This is the floor of a small indoor robot car. Datum: midway between the rear wheels, x forward, y sideways, in mm. Unless noted, positions repeat at minus y.

M3 screws from below hold roof posts at (-27.5, 48) and (181, 32), pillars at (138.5, 41) and (149.5, 41), servo feet at (161.5, 24.75) and (169, 24.75), bumper studs at (192, 34) and motor feet at (±15, 36) and (±15, 49). A fuse box has two, at (102, -13) and (102, 7). Pressed 2 mm dowels at (±15, 42.5) align the motors. Steering pins, 3.94 mm thick, enter from below and turn at (144, 56). A 20 mm strap passes at (51, 40.5).

Tyres reach in to y 69 at the rear, and to (112, 54) and (176, 57) when steered. Each front post presses down with 12 N, five times that in knocks. Students add their own gadgets. 1,000 a year.

Nearly everything here is a hole in a flat plane, so I laser-cut the plate from 2 mm 6061-T6. In a knock the front posts press with 120 N together, 37 mm ahead of the front axle, which makes 4,440 N mm there. The weakest section is just behind, at x 124, where the plate is 84 mm wide less four 3.4 mm spare holes: 3,820 N mm on 70.4 x 2 mm gives about 81 MPa, still far below yield.

Screw holes stay as cut, at 3.4 mm. Play in the steering pins would show as wandering wheels, so those bores are cut at 3.6 mm and reamed to 4, with a small lead-in underneath where the pins enter. The dowel holes are finished at 1.98 mm for a press fit.

The outline follows the wheels. It is 120 mm wide between the rear tyres, 9 mm clear of each, then draws in so that a steered tyre passes about 10 mm away. Two lobes reach out to y 62 to carry the steering pins. The strap gets 25 x 8 mm slots, and sixteen spare M3 holes take the students' additions; the two at (204, ±12) lie under the foam bumper, which has to be lifted off to use them.

The part in build123d (millimetres):

```python
"""Base plate."""

from build123d import *

SIDES = (-1, 1)  # right, left
M3_CUT = 3.4
LEAD_IN = 0.3
WHEELBASE = 144
PLATE = 2
TAIL_X = -32.5
REAR_POST, FRONT_POST = (-27.5, 48), (181, 32)
MOTOR_Y = 58
MOTOR_FOOT_HOLES = [(x, y) for x in (-15, 15) for y in (11, 24)]
MOTOR_DOWEL_HOLES = [(x, 17.5) for x in (-15, 15)]  # set the rear wheels parallel
DOWEL_D = 2
DOWEL_PRESS = 0.02
KINGPIN_Y = 56
PILLAR_Y = 41
PILLAR_PITCH = 11
KINGPIN_D = 4
KINGPIN_PILOT = 3.6
SERVO_X = 152
SERVO_HOLES = (49.5, 10)
SERVO_FOOT_HOLES = (9.5, 17)
BUMPER_BOLT = (192, 34)
STRAP_X = 51
STRAP_SLOT, STRAP_SLOT_Y = (25, 8, 3), 40.5
FUSE_BOX_AT = (102, -3)
FUSE_BOX_HOLES = 20
BASE_OUTLINE = [(TAIL_X, 53, 3), (-25, 53, 2), (-21, 60, 2), (68, 60, 15), (115, 42, 10), (130, 42, 3), (140, 62, 4), (148, 62, 4), (158, 43, 3), (212, 43, 8)]
BASE_SPARE = [(26, 49), (84, 47), (92, 44), (104, 33), (124, 25), (124, 35), (204, 12), (-8, 15)]


def mirrored(*points):
    """Each point on the right and on the left."""
    return [(x, s * y) for x, y in points for s in SIDES]


def above(points, z):
    return [Pos(x, y, z) for x, y in points]


def below(points, z):
    return [Location((x, y, z), (180, 0, 0)) for x, y in points]


POSTS = mirrored(REAR_POST, FRONT_POST)
PILLARS = mirrored(*[(WHEELBASE + k * PILLAR_PITCH / 2, PILLAR_Y) for k in (-1, 1)])
KINGPINS = mirrored((WHEELBASE, KINGPIN_Y))
MOTOR_FEET = [(x, s * (MOTOR_Y + PLATE - y)) for s in SIDES for x, y in MOTOR_FOOT_HOLES]
MOTOR_DOWELS = [(x, s * (MOTOR_Y + PLATE - y)) for s in SIDES for x, y in MOTOR_DOWEL_HOLES]
FUSE_BOX_FEET = [(FUSE_BOX_AT[0], FUSE_BOX_AT[1] + s * FUSE_BOX_HOLES / 2) for s in SIDES]
SERVO_FEET = mirrored(*[(SERVO_X + x, SERVO_HOLES[0] / 2) for x in SERVO_FOOT_HOLES])


def rounded(corners):
    """A polygon from (x, y, corner radius)."""
    with BuildSketch(mode=Mode.PRIVATE) as outline:
        Polygon(*[c[:2] for c in corners], align=None)
        for x, y, radius in corners:
            if radius:
                fillet(outline.vertices().sort_by_distance((x, y, 0))[0], radius)
    face = outline.sketch.face()
    return face if face.normal_at().Z > 0 else -face


def symmetric(half):
    return rounded([(x, -y, r) for x, y, r in half] + half[::-1])


reamed = True

with BuildPart() as plate:
    with BuildSketch():
        add(symmetric(BASE_OUTLINE))
        with Locations(*POSTS, *PILLARS, *MOTOR_FEET, *SERVO_FEET, *FUSE_BOX_FEET, *mirrored(BUMPER_BOLT, *BASE_SPARE)):
            Circle(M3_CUT / 2, mode=Mode.SUBTRACT)
        with Locations(*KINGPINS):
            Circle(KINGPIN_PILOT / 2, mode=Mode.SUBTRACT)
        with Locations(*mirrored((STRAP_X, STRAP_SLOT_Y))):
            RectangleRounded(*STRAP_SLOT, mode=Mode.SUBTRACT)
    extrude(amount=PLATE)
    if reamed:
        with Locations(*below(KINGPINS, 0)):
            CounterSinkHole(KINGPIN_D / 2, KINGPIN_D / 2 + LEAD_IN, counter_sink_angle=90)
        with Locations(*above(MOTOR_DOWELS, PLATE)):
            Hole((DOWEL_D - DOWEL_PRESS) / 2)

result = plate.part
```
